Two ropes drive a joint back and forth; this part winds one in while it pays the other out. Stations in mm from the rear face of its front bearing, toward the gearhead.
- Front bearing: 10 × 22 × 6, from −6 to 0.
- Gearhead shaft: 12 mm, tip at 42, parallel key 4 × 4 × 16 from 46 to 62; the gearhead's pilot face is at 65.
- Ropes: 2 mm braided, on a 24 mm pitch diameter. They leave at 14.1 and 44.4, from points 40° apart round the axis, to opposite sides.
- Motion: 375° to and fro.
- Load: 885 N in one rope with 165 N in the other; 8.6 N m from the shaft.
- Each rope's end must be held without relying on friction.
- A fixed sleeve of 27 mm bore surrounds it from 2 to 46.
- Five a year.

The torque comes through the key, whose side presses the hub at about 8,640 / 6.75 / 18 = 71 MPa. 7075-T6 carries that easily and saves weight over steel. Bearing seat, bore and rope groove are turned in one chucking so that they run true; the keyway is slotted from the open end into a run-out groove, since the bore is blind and lets no broach through.

The groove is left-hand, with 3 mm pitch for a 2 mm rope, so neighbouring turns do not touch. The grooved length is 40 mm and covers both take-off points and their drift.

A 3 mm hole crosses the drum between the two windings. Each rope enters from its own side and ends in a knot, which lies in a 10 mm bore ahead of the shaft's tip. Sharp edges would chafe the ropes where they bend over them, so all four mouths are rounded. Outside, the hole leaves only 0.37 mm of land to the next turn's groove, too little for a rounding all round; instead a 2 mm ball-nosed cutter mills a hollow along the groove, in which each rope bends over a 1 mm round. Inside, the edges at the knots are rounded to 0.4 mm with abrasive cord drawn through the hole, and any ridge left at the outer hollows is polished off. At least three turns always stay on; with friction of 0.1 they cut 885 N to about 135 N at the knot. The hub slides on the shaft with 0.2 mm to spare at its tip, so the bearing is not forced endways.

CAD program (build123d, mm):

```python
"""Drum."""

import functools
import math
from build123d import *

TIGHT = 0.01
LEAD_IN = 0.5
END_PLAY = 0.2
HEAD_FRONT = 42
HEAD_REAR = 104
HEAD_WALL = 8
EAR_LEAN = 20
FLANGE_T = 9
FLANGE_RECESS = 3
TUBE_FRONT = HEAD_REAR + FLANGE_T - FLANGE_RECESS
TUBE_WALL = 7
GEARHEAD_FRONT = TUBE_FRONT + TUBE_WALL
PILOT = (25, 2)
SHAFT_D, SHAFT_L, KEY, KEY_AT, KEYWAY_DEPTH = 12, 25, (4, 16), 104, 1.8  # DIN 6885 key
DRUM_D, DRUM_PITCH, DRUM_ROOT, DRUM_TIP = 24, 3, 21.8, 1  # left-hand 60 degree groove
DRUM_GROOVES, DRUM_BODY, DRUM_END = (58, 98), 21.5, GEARHEAD_FRONT - 2 * PILOT[1]
DRUM_TAKE_OFF, DRUM_TURNS, UPPER_TURNS = 64.1, 10, 4.5  # where the upper run leaves; whole turns to the lower run; turns to the cross hole
CROSS_HOLE, KNOT_ROOM = 3, (10, 74)  # a rope enters from each side, after three and a half dead turns or more; the knots lie in a bore that ends at this station
ROPE_BEND, KNOT_LIP = (1, 1.1), 0.4  # outer mouths: the round that a rope bends over, and the radius of the hollow that it lies in; rounding of the inner mouths
DRUM_BORE, DRUM_FLOOR = SHAFT_D + 0.02, GEARHEAD_FRONT - SHAFT_L - END_PLAY  # the drum runs in its nose bearing and floats, keyed, on the gearhead's shaft
CHIP_GROOVE = (16.4, 93, KEY_AT - KEY[1] / 2)  # run-out of the keyway
NOSE_BEARING = (10, 22, 6)  # 6900: tight on the drum, sliding in its housing


def polar(radius, angle):
    return Vector(radius, 0).rotate(Axis.Z, angle)


def groove_angle(at):
    """The angle at which the drum's groove passes a station; the upper run leaves it at EAR_LEAN."""
    return EAR_LEAN - 360 * (at - DRUM_TAKE_OFF) / DRUM_PITCH


def drum_wraps():
    """For each run, the station at which it comes out of the cross hole, and that at which it leaves the drum."""
    hole = DRUM_TAKE_OFF + DRUM_PITCH * UPPER_TURNS
    return {"upper": (hole, DRUM_TAKE_OFF), "lower": (hole + DRUM_PITCH / 2, DRUM_TAKE_OFF + DRUM_PITCH * (DRUM_TURNS + 2 * EAR_LEAN / 360))}


def cross_hole():
    """At its mouth on the drum, facing outward; it ends in the groove half a turn on."""
    a, b = (polar(DRUM_D / 2, groove_angle(at)) + Vector(0, 0, at - DRUM_TAKE_OFF) for at, _ in drum_wraps().values())
    return Plane(a, z_dir=a - b)


def knot_room():
    """The cross hole and the bore for the knots, with rounded mouths between them."""
    d, end = KNOT_ROOM
    with BuildPart() as room:
        with Locations(Pos(0, 0, end - DRUM_TAKE_OFF) * Rot(0, 0, EAR_LEAN + 90)):  # turned so that its seam lies clear of the mouths
            Cylinder(d / 2, DRUM_FLOOR + 1 - end, align=(Align.CENTER, Align.CENTER, Align.MIN))
        with Locations(cross_hole()):
            Cylinder(CROSS_HOLE / 2, 3 * DRUM_D)
        fillet(room.edges().filter_by(GeomType.LINE, reverse=True).filter_by(GeomType.CIRCLE, reverse=True), KNOT_LIP)
    return room.part


def rope_bends():
    """On the axis of each rope's bend from the cross hole into its groove: x toward the hole, y outward."""
    bends, (round_r, hollow_r) = [], ROPE_BEND
    for (at, _), side in zip(drum_wraps().values(), (1, -1)):
        out = cross_hole().z_dir * side
        along = (polar(math.pi * DRUM_D, groove_angle(at) + side * 90) - Vector(0, 0, side * DRUM_PITCH)).normalized()
        mouth = polar(DRUM_D / 2, groove_angle(at)) + Vector(0, 0, at - DRUM_TAKE_OFF)
        centre = mouth + along * (CROSS_HOLE / 2 + 0.97 * round_r) - out * (round_r + hollow_r)
        bends.append(Plane(centre, x_dir=along * -1, z_dir=out.cross(along)))
    return bends


def rope_bend():
    """The hollow in which a rope bends: it begins inside the cross hole and runs out above the groove."""
    with BuildPart() as bend:
        with BuildSketch(Plane.XZ):
            with Locations((sum(ROPE_BEND), 0)):
                Circle(ROPE_BEND[1])
        revolve(axis=Axis.Z, revolution_arc=105)
    return bend.part


def turned(*corners, mode=Mode.ADD):
    """Revolves an outline of (diameter, z) about the z axis."""
    with BuildSketch(Plane.XZ) as half:
        Polygon(*[(d / 2, z) for d, z in corners], align=None)
    revolve(half.sketch, axis=Axis.Z, mode=mode)


def drum_outline():
    """(diameter, station) from the nose round to the hub."""
    shoulder, (first, last) = HEAD_FRONT + HEAD_WALL, DRUM_GROOVES
    nose, seat = shoulder - NOSE_BEARING[2], NOSE_BEARING[0] + TIGHT
    return [(seat - 2 * LEAD_IN, nose), (seat, nose + LEAD_IN), (seat, shoulder), (12.5, shoulder), (12.5, shoulder + 2),
            (DRUM_BODY, shoulder + 3), (DRUM_BODY, first), (DRUM_D, first), (DRUM_D, last), (DRUM_BODY, last), (DRUM_BODY, DRUM_END - LEAD_IN), (DRUM_BODY - 2 * LEAD_IN, DRUM_END)]


@functools.cache
def make_drum():
    """Its origin is at the take-off of the upper run, 14.1 from the front bearing's rear face, and z runs toward the gearhead; the stations in this program are 50 more than the brief's. Each rope's plain end is pushed in at the cross hole, drawn out of the hub, knotted and pulled back; then both are wound on."""
    chip_d, chip_from, chip_to = CHIP_GROOVE
    outline = drum_outline()
    bore = [(DRUM_BORE + 2 * LEAD_IN, DRUM_END), (DRUM_BORE, DRUM_END - LEAD_IN), (DRUM_BORE, chip_to), (chip_d, chip_to), (chip_d, chip_from), (DRUM_BORE, chip_from),
            (DRUM_BORE, DRUM_FLOOR), (0, DRUM_FLOOR), (0, outline[0][1])]
    depth = (DRUM_D - DRUM_ROOT) / 2 + 0.3
    mouth = DRUM_TIP / 2 + depth * math.tan(math.radians(30))
    with BuildPart() as turn_of_groove:
        with BuildLine() as path:
            Helix(DRUM_PITCH, DRUM_PITCH, DRUM_D / 2, lefthand=True)
        with BuildSketch(Plane.XZ):
            Polygon((DRUM_ROOT / 2, -DRUM_TIP / 2), (DRUM_ROOT / 2 + depth, -mouth), (DRUM_ROOT / 2 + depth, mouth), (DRUM_ROOT / 2, DRUM_TIP / 2), align=None)
        sweep(path=path.line, is_frenet=True)
    with BuildPart() as drum:
        turned(*[(d, at - DRUM_TAKE_OFF) for d, at in outline + bore])
        first, last = [(at - DRUM_TAKE_OFF) / DRUM_PITCH for at in DRUM_GROOVES]
        for k in range(math.floor(first) - 1, math.ceil(last) + 1):
            with Locations(Pos(0, 0, k * DRUM_PITCH) * Rot(0, 0, EAR_LEAN)):
                add(turn_of_groove.part, mode=Mode.SUBTRACT)
        with Locations((0, 0, chip_to - DRUM_TAKE_OFF)):
            Box(SHAFT_D / 2 + KEYWAY_DEPTH, KEY[0], DRUM_END - chip_to, align=(Align.MIN, Align.CENTER, Align.MIN), mode=Mode.SUBTRACT)
        add(knot_room(), mode=Mode.SUBTRACT)
        with Locations(*rope_bends()):
            add(rope_bend(), mode=Mode.SUBTRACT)
    return drum.part


result = make_drum()
```
